At dusk and dawn a small actuator swings this part through 45° to change the glass between a camera's lens and its image sensor. The shaft is 1.5 mm thick, with a flat 0.45 mm from its axis, and runs 11 mm from the optical axis; measured from the sensor board it starts at 0.5 mm and has a 3 mm flange at 3.0 mm, against which the part seats. With the day glass in place, the flat faces straight away from the optical axis; for night the shaft turns clockwise, seen from the lens. Two glasses, 6.4 mm across and 0.3 mm thick, must each leave at least 5 mm clear and stand on the optical axis at one end of the swing, where walls 12.08 mm to either side of the plane through both axes stop the part. The sensor's top is at 1.3 mm and the chamber's ceiling at 3.4 mm; 200,000 are made a year, and there is no room for a screw.

Without a screw, the hub has to grip the shaft by itself. It is therefore moulded in unfilled PA6, which stretches where a glass-filled plastic might crack. The hole is 0.04 mm tighter than the shaft and has the same flat, so the part cannot slip round. The grip is 2.5 mm long, and the shaft's flange squares the plate.

The plate is 1.2 mm thick and lies between 1.8 and 3.0 mm above the board: 0.5 mm clear of the sensor and 0.4 mm below the ceiling.

Two eyes of 8.6 mm diameter sit on 11 mm arms, 45° apart. At each end the outer eye's rim reaches 11 sin 45° + 4.3 = 12.08 mm and meets the wall, which puts the other eye on the axis. Each glass lies flush in a 6.6 mm seat over a 5.4 mm opening. One convex outline joins hub and eyes, so the plate is simple to mould.

The model, in CadQuery:

```python
"""Filter carrier.

The origin is on the shaft's axis, at the plate's underside, 1.8 mm above the sensor board;
+z points to the lens.
"""

import math

import cadquery as cq

PLAY = 0.1
ARM, SWING, EYE_R = 11, 45, 4.3
CARRIER_T = 1.2
HUB_H = 1.3
HUB_GRIP = 0.04
GLASS_R = 3.2
GLASS_T = 0.3
SHAFT_R = 0.75
SHAFT_FLAT = 0.45
EYES = [
    (ARM * math.sin(math.radians(a)), -ARM * math.cos(math.radians(a))) for a in (0, SWING)
]  # day, night


def on_circle(center, r, angle):
    """The point of a circle at an angle in degrees."""
    a = math.radians(angle)
    return (center[0] + r * math.cos(a), center[1] + r * math.sin(a))


def flatted(r, flat, play=0):
    """A circle with a flat toward +y."""
    r, flat = r + play, flat + play
    w = math.sqrt(r**2 - flat**2)
    return cq.Workplane("XY").moveTo(-w, flat).threePointArc((0, -r), (w, flat)).close()


# The outline runs round the hub and both eyes, along their common tangents
hub, hub_r = (0, 0), 2
day, night = EYES
lean = math.degrees(math.asin((EYE_R - hub_r) / ARM))
day_side = 180 - lean
far_side = 270 + SWING / 2
night_side = 360 + SWING + lean

carrier = (
    cq.Workplane("XY")
    .moveTo(*on_circle(hub, hub_r, day_side))
    .lineTo(*on_circle(day, EYE_R, day_side))
    .threePointArc(
        on_circle(day, EYE_R, (day_side + far_side) / 2), on_circle(day, EYE_R, far_side)
    )
    .lineTo(*on_circle(night, EYE_R, far_side))
    .threePointArc(
        on_circle(night, EYE_R, (far_side + night_side) / 2), on_circle(night, EYE_R, night_side)
    )
    .lineTo(*on_circle(hub, hub_r, night_side))
    .threePointArc(on_circle(hub, hub_r, 90 + SWING / 2), on_circle(hub, hub_r, day_side))
    .close()
    .extrude(CARRIER_T)
)
carrier = carrier.union(cq.Workplane("XY").circle(1.8).extrude(-HUB_H))
carrier = (
    carrier.faces(">Z")
    .workplane(origin=(0, 0, 0))
    .pushPoints(EYES)
    .cboreHole(2 * (GLASS_R - 0.5), 2 * (GLASS_R + PLAY), GLASS_T)
)
# pressed on the flat of the shaft, up to the flange that squares it
carrier = carrier.cut(flatted(SHAFT_R, SHAFT_FLAT, -HUB_GRIP / 2).extrude(HUB_H, both=True))

result = carrier
```
